- The part closes the top of a welded pedestal and carries a robot arm.
- Datum: the arm's waist axis, and the plane on which its foot stands.
- Arm's foot: 430 mm square, with four M16 through bolts on a 360 mm square, nuts and 30 mm washers underneath. Two 12 mm dowels at (185, −145) and (−185, 145).
- Below: a rectangular tube, 177.8 mm in x and 355.6 mm in y, welded on and cut to suit. Four gussets, 12.7 mm thick, at y = ±85, reach out to x = ±159.
- A 6 mm grease hose comes up on the axis, with its fitting.
- Load: 3,800 N m of tilt at peak, in any direction. Each bolt is tightened to 120 kN.
- The arm must stand flat after welding.
- 200 a year.

Flatness after welding decides the order of work. I cut a 460 × 470 mm plate of 19.05 mm S235 by laser and weld it to the tube. Then 1 mm comes off the top, with the pedestal standing on its finished foot, and bolt and dowel holes follow. The face stays free of paint.

The worst tilt is about a diagonal, where one corner bolt takes 3,800 / 0.509 = 7.5 kN. It stands 91 mm outside the tube, which bends the plate with 680 N m. Spread at 45° as far as the plate's edge, that load has 146 mm of width. With the remaining 18 mm of thickness that is about 86 MPa, without counting the gussets; S235 of this thickness yields at 225 MPa.

The bolts' preload presses harder: 120 kN under a 30 mm washer is about 260 MPa, so the washers have to be hardened. The plate bears that although it is above the yield point, because the steel around the washer holds it in: handbooks allow S235 about 490 MPa under a bolt. A 100 mm hole in the middle passes the hose and leaves room for its fitting.

The part in CadQuery (millimetres):

```python
"""Pedestal top. The origin is on the waist axis, at the plate's underside; the arm's foot stands on z = 18.05."""

import cadquery as cq

CLEAR = {16: 17.5}

FOOT_BOLTS = (360, 360)
FOOT_DOWELS, FOOT_DOWEL = ((185, -145), (-185, 145)), 12
DECK_THICK = 19.05
PEDESTAL_TOP = (460, 470)
FACED = 1

result = (
    cq.Workplane("XY")
    .box(*PEDESTAL_TOP, DECK_THICK - FACED, centered=(True, True, False))
    .edges("|Z")
    .fillet(6)
    .faces(">Z")
    .workplane(origin=(0, 0, 0))
    .hole(100)
    # The holes that go through the plate
    .faces(">Z")
    .workplane(origin=(0, 0, 0))
    .rarray(*FOOT_BOLTS, 2, 2)
    .hole(CLEAR[16])
    .faces(">Z")
    .workplane(origin=(0, 0, 0))
    .pushPoints(FOOT_DOWELS)
    .hole(FOOT_DOWEL)
)
```
